A small hand-caught flying toy has a propeller in a round cage. This part closes the cage over the blades. Datum: the joint plane with the lower cage half, on the propeller's axis, heights upward.

- Lower rim: 80 mm outside diameter, flat at height 0.
- Four thread-forming 1.4 mm screws come from below at radius 37.7, at 0, 90, 180 and 270°, and reach height 3.7.
- Four latches, 4.5 wide, stand midway between them, from radius 40.1 inward. They rise to 3.4; their barbs reach in to radius 38.7, undersides at 2.45.
- The blades sweep to height 4.8 at radius 22, 3.5 at 31 and 2.9 at 34.3.
- A finger hub, 30.1 across, stands in the middle from height 8.5 up; the part is fitted over it.
- No opening, including that round the hub, may pass a 9 mm rod.
- A 20 N fingertip must not reach the blades.
- Air must pass freely; the moulds have no slides.
- 500,000 a year.

The part must be open to air, yet stiff enough to keep a fingertip off the blades. Moulded ABS suits it; polypropylene, at well under ABS's stiffness, would let the inner ring sag onto them.

Two rings at radii 22.4 and 30.7 and sixteen ribs form the dome. The widest radial opening is 7.1 mm, and the middle stays open because the hub fills it to within 6.7 mm. The ribs are 1.2 mm wide and deepen from 1.4 to 1.9 mm at the rim, where a load at the inner ring bends them most. That ring's underside is 4.2 mm above the blades. At an estimated 5.5 N/mm, 20 N takes 3.6 mm of it; this needs a test, as does a hard point load.

Each latch enters a backed notch and hooks over a ledge at height 2.3. Bosses hold 1.14 mm pilots to height 4.2, half a millimetre beyond the screws, each vented through the rim's top. Everything draws along the axis.

The part in CadQuery (millimetres):

```python
"""Guard."""

import math
import cadquery as cq

DRAFT = 0.6  # degrees
WALL = 0.9
RIM_R = 40
LATCHES = 4
LATCH_W = 4.5
LATCH_IN = 39.05
RIM_SCREW_R, RIM_SCREW_SEAT = 37.7, -3.3
SCREW_PILOT = 1.1
BOSS_D = 3
RIM_SCREW_L = 7
LEDGE, GUARD_RING_R, GUARD_RING_TOP = 2.3, 38.1, 5
PILOT_TOP = RIM_SCREW_SEAT + RIM_SCREW_L + 0.5
PILOT_VENT_R, PILOT_VENT_D = 38.45, 0.9  # each pilot hole opens through the top of the rim
GUARD_RINGS = [(22.4, 10.7, 1.3), (30.7, 8.6, 1.1)]  # radius, top, width
RIBS, RIB_W, BAR_H = 16, 1.2, 1.5
RIB_DEPTHS = (1.4, 1.9)  # at the inner ring and at the rim, where a catching finger bends them most
RIB_SWEEP = [6, 4.3, 0]  # degrees at the inner ring, the middle ring and the rim
SLOPE = math.tan(math.radians(DRAFT))


def polar(r, angle):
    return r * math.cos(math.radians(angle)), r * math.sin(math.radians(angle))


def section(points):
    """A closed outline; a corner with a third number is rounded to that radius."""
    corners = [p[:2] for p in points]
    sketch = cq.Sketch().polygon(corners + corners[:1])
    for x, y, radius in (p for p in points if len(p) > 2):
        sketch = sketch.reset().vertices(cq.selectors.NearestToPointSelector((x, y, 0))).fillet(radius)
    return sketch.reset()


def turned(points):
    """The solid that an outline of (radius, height) sweeps about z."""
    return cq.Workplane("XZ").placeSketch(section(points)).revolve(360, (0, 0, 0), (0, 1, 0))


def post(d, start, end, at=(0, 0)):
    """A round post, or the pin for a hole, that is d across at start and drafted toward end."""
    tip = d / 2 - SLOPE * abs(end - start)
    return turned([(0, start), (d / 2, start), (tip, end), (0, end)]).translate((*at, 0))


def guard_crown():
    """Radius and top height of the three rings that the ribs join."""
    return [ring[:2] for ring in GUARD_RINGS] + [(GUARD_RING_R, GUARD_RING_TOP)]


def guard_rib():
    """One swept rib with a rounded back, which deepens from the inner ring to the rim."""
    path = cq.Edge.makeThreePointArc(
        *[cq.Vector(*polar(r, sweep), z - 0.08) for (r, z), sweep in zip(guard_crown(), RIB_SWEEP)]
    )
    half, (shallow, deep) = RIB_W / 2, RIB_DEPTHS
    cuts = []
    for station in (0, 0.25, 0.5, 0.75, 1):
        way, depth = path.tangentAt(station), shallow + station * (deep - shallow)
        plane = cq.Plane(path.positionAt(station), xDir=(-way.y, way.x, 0), normal=(way.x, way.y, 0))
        outline = section([(-half, -depth), (half, -depth), (half, 0, 0.35), (-half, 0, 0.35)])
        cuts.append(outline.moved(plane.location))
    return cq.Workplane("XY").placeSketch(*cuts).loft()


def guard_pilots():
    return [post(SCREW_PILOT + 0.04, 0, PILOT_TOP, polar(RIM_SCREW_R, k * 360 / LATCHES)) for k in range(LATCHES)]


def pilot_vents():
    return [
        post(PILOT_VENT_D, GUARD_RING_TOP + 1, PILOT_TOP - 0.4, polar(PILOT_VENT_R, k * 360 / LATCHES))
        for k in range(LATCHES)
    ]


def make_guard():
    """Open dome over the propeller. A screw boss lies on x."""
    inner, outer = GUARD_RING_R - 0.55, GUARD_RING_R + 0.55
    guard = turned([
        (RIM_R - WALL, 0), (RIM_R, 0), (RIM_R - 0.03, LEDGE, 0.3), (outer, LEDGE),
        (outer - 0.08, GUARD_RING_TOP, 0.5), (inner, GUARD_RING_TOP, 0.3),
        (inner + 0.08, LEDGE - WALL), (RIM_R - WALL - 0.03, LEDGE - WALL),
    ])
    for r, top, width in GUARD_RINGS:
        a, b = r - width / 2, r + width / 2
        guard = guard.union(
            turned([(a, top - BAR_H - 0.1), (b, top - BAR_H - 0.2), (b, top - 0.1, 0.35), (a, top + 0.15, 0.35)])
        )
    rib = guard_rib().val()
    ribs = [rib.rotate(cq.Vector(0, 0, 0), cq.Vector(0, 0, 1), k * 360 / RIBS) for k in range(RIBS)]
    guard = guard.union(cq.Workplane("XY").newObject(ribs))

    # Screw bosses, with their pilot holes
    boss = post(BOSS_D, 0, GUARD_RING_TOP - 0.14, (RIM_SCREW_R, 0)).intersect(
        turned([(30, 0), (RIM_R - 0.5, 0), (RIM_R - 0.5, LEDGE + 0.3), (outer - 0.2, LEDGE + 1.3),
                (outer - 0.2, 9), (30, 9)])
    )
    for k in range(LATCHES):
        guard = guard.union(boss.rotate((0, 0, 0), (0, 0, 1), k * 360 / LATCHES))
    for pin in guard_pilots() + pilot_vents():
        guard = guard.cut(pin)

    # A backed notch for each latch
    backs = (
        cq.Workplane("XY")
        .polarArray(LATCH_IN - 0.5, 180 / LATCHES, 360, LATCHES)
        .box(1.1, LATCH_W + 2, LEDGE - 0.5, centered=(True, True, False))
    )
    notches = (
        cq.Workplane("XY")
        .polarArray(LATCH_IN + 0.98, 180 / LATCHES, 360, LATCHES)
        .rect(2, LATCH_W + 0.2)
        .extrude(LEDGE + 1, taper=-2 * DRAFT)
    )
    return guard.union(backs).cut(notches)


result = make_guard()
```
